Eight M6 × 20 screws of class 12.9 clamp the thin cup of a strain wave gear to its output flange. Their heads need something to bear on.

- The cup's boss is Ø40, 5.3 mm thick, bored Ø20. The screws stand on Ø30, evenly spaced.
- Heads are Ø10.
- A Ø14 tube passes through the middle and turns with the cup.
- From the boss's face to the next turning part there are 16.5 mm, which must also hold the heads, 6 mm high.
- The joint carries 229 N m by friction, at a coefficient of 0.15, so each screw must keep at least 12.7 kN.
- Two 4 mm pins end just under the boss's face on Ø34 and must not walk out.
- It runs in grease, with no loose pieces allowed.
- 600 a year.

On a 30 mm circle the screws are 11.5 mm apart. Common M6 washers are 12 mm wide and would overlap, so I use one ring for all eight. It also covers the ends of the two pins.

A screw tightened to 16 kN presses with 16 000 / 44 mm² = 360 MPa under its head. That is above mild steel's yield of 235 MPa, so the preload could fade. C45, hardened and tempered to about 40 HRC, holds it.

The ring is Ø42 outside, 1 mm beyond the heads, and Ø16 inside, 1 mm clear of the tube all round. At 3 mm it spreads the load over the boss and still leaves 11.7 mm of screw for the flange's thread. Above the heads 7.5 mm stay free.

A flat ring with eight 6.6 mm holes is quickest cut by laser before hardening. Tumbling takes off the burrs that would end up in the grease.

The part in CadQuery (millimetres):

```python
"""Small washer ring."""

import cadquery as cq

boss_pcd = 30
boss_screw = 6  # thread
tube = 14  # diameter

WASHER_RING_T = 3
CLEARANCE = {3: 3.4, 4: 4.5, 5: 5.5, 6: 6.6, 8: 9, 10: 11, 12: 13.5}
HEAD_D = {3: 5.5, 4: 7, 5: 8.5, 6: 10, 8: 13, 10: 16, 12: 18}

thickness = WASHER_RING_T

result = (
    cq.Workplane("XY")
    .circle((boss_pcd + HEAD_D[boss_screw]) / 2 + 1)
    .circle(tube / 2 + 1)
    .polarArray(boss_pcd / 2, 180 / 8, 360, 8)
    .circle(CLEARANCE[boss_screw] / 2)
    .extrude(thickness)
)
```
